- Double-acting piston of a gripper, 40 mm bore, 12 mm stroke. Datum: the cylinder's lower end face; the upper one is at 23.5.
- Drives a rod of 11.96 mm, whose end is at 8.5 with the piston down. It's tapped M5 for a socket-head bolt M5 x 12, tightened to 4.5 N m from below.
- Carries bought rings: O-ring 36 x 2, split guide ring 40 x 2.5 (groove 36.9), split magnet ring 38 x 32 x 2, and O-ring 5 x 1.5 to seal the bolt hole.
- Air enters through 2 mm holes in the wall, centred at 1.5 and 23. The running seal must not cross either.
- The magnet is read through the wall.
- 8 bar: 1,005 N up, 915 N down, 840 N sideways on the guide ring.
- Greased, filtered air. 500 a year.

End faces 23.5 mm apart and a 12 mm stroke leave 11.5 mm of height, and three ring grooves, a rod socket and a bolt head must share it. I turn the piston with all its grooves in one chucking, so they run true with the socket.

The magnet sits lowest, then the guide ring, then the seal, with 0.9 mm lands between. That order keeps the seal above the lower air hole and, at the top, below the upper one. The lands are 39.5 mm across, so metal stays 0.25 mm off the bore. The skirt is cut to 38 mm to let air past. Bosses of 20 mm, 0.4 mm high, take the end stops and leave room for air over both faces.

The bolt clamps with about 4.5 kN. Between its head and the small O-ring's recess only 2.1 mm remains, and the shear there is 4,500 / (π × 8.5 × 2.1) = 80 MPa. I choose 7075-T6, anodised, to keep a wide margin there.

The part in CadQuery (millimetres):

```python
"""Piston."""

import cadquery as cq

small_edge = 0.3
bore_d = 40
piston_groove_d = 36.5
seal_groove_w = 2.5  # for the running seal
bolt_gland_d = 8.5
bolt_gland_h = 1.2
piston_d, piston_h = bore_d - 0.5, 11.5  # only the guide ring and the seal touch the bore
stop_d, stop_h = 20, 0.4  # bosses that end the stroke and let the air reach the faces
skirt_d, land_h = 38, 0.9  # the skirt clears the lower airway
band_groove_d, band_groove_w = 36.9, 2.5  # the usual groove for a guide ring of 40 x 2.5
magnet_bore = 32
magnet_h = 2
magnet_play = 0.1
socket_d, socket_depth = 12, 3  # H7, pilots the rod
bolt_clear_d, bolt_well_d, bolt_well_depth = 5.3, 9, 5.2
socket_z = piston_h - socket_depth
magnet_groove_z, magnet_groove_w = stop_h + land_h, magnet_h + magnet_play
magnet_groove_d = magnet_bore - magnet_play
band_z = magnet_groove_z + magnet_groove_w + land_h + band_groove_w / 2
piston_seal_z = piston_h - stop_h - land_h - seal_groove_w / 2
crown_outline = [(stop_d / 2, piston_h), (stop_d / 2, piston_h - stop_h),
                 (piston_d / 2 - small_edge, piston_h - stop_h), (piston_d / 2, piston_h - stop_h - small_edge),
                 (piston_d / 2, magnet_groove_z + magnet_groove_w)]
socket_outline = [(socket_d / 2 + small_edge, piston_h), (socket_d / 2, piston_h - small_edge),
                  (socket_d / 2, socket_z), (bolt_gland_d / 2, socket_z),
                  (bolt_gland_d / 2, socket_z - bolt_gland_h), (bolt_clear_d / 2, socket_z - bolt_gland_h)]
skirt_outline = [(stop_d / 2, 0), (stop_d / 2, stop_h), (skirt_d / 2 - small_edge, stop_h),
                 (skirt_d / 2, stop_h + small_edge), (skirt_d / 2, magnet_groove_z + magnet_groove_w)]

# Disc with the socket for the rod, grooved for the magnet, the guide ring and the seal
piston = (
    cq.Workplane("XZ")
    .polyline([(bolt_clear_d / 2, 0), *skirt_outline, *reversed(crown_outline), *socket_outline])
    .close()
    .revolve(360, (0, 0, 0), (0, 1, 0))
)
for groove_d, groove_z, groove_w in [
    (magnet_groove_d, magnet_groove_z, magnet_groove_w),
    (band_groove_d, band_z - band_groove_w / 2, band_groove_w),
    (piston_groove_d, piston_seal_z - seal_groove_w / 2, seal_groove_w),
]:
    piston = piston.cut(
        cq.Workplane("XY", origin=(0, 0, groove_z)).circle(bore_d / 2).circle(groove_d / 2).extrude(groove_w)
    )

# Well for the bolt's head
piston = piston.cut(cq.Workplane("XY").circle(bolt_well_d / 2).extrude(bolt_well_depth))

result = piston
```
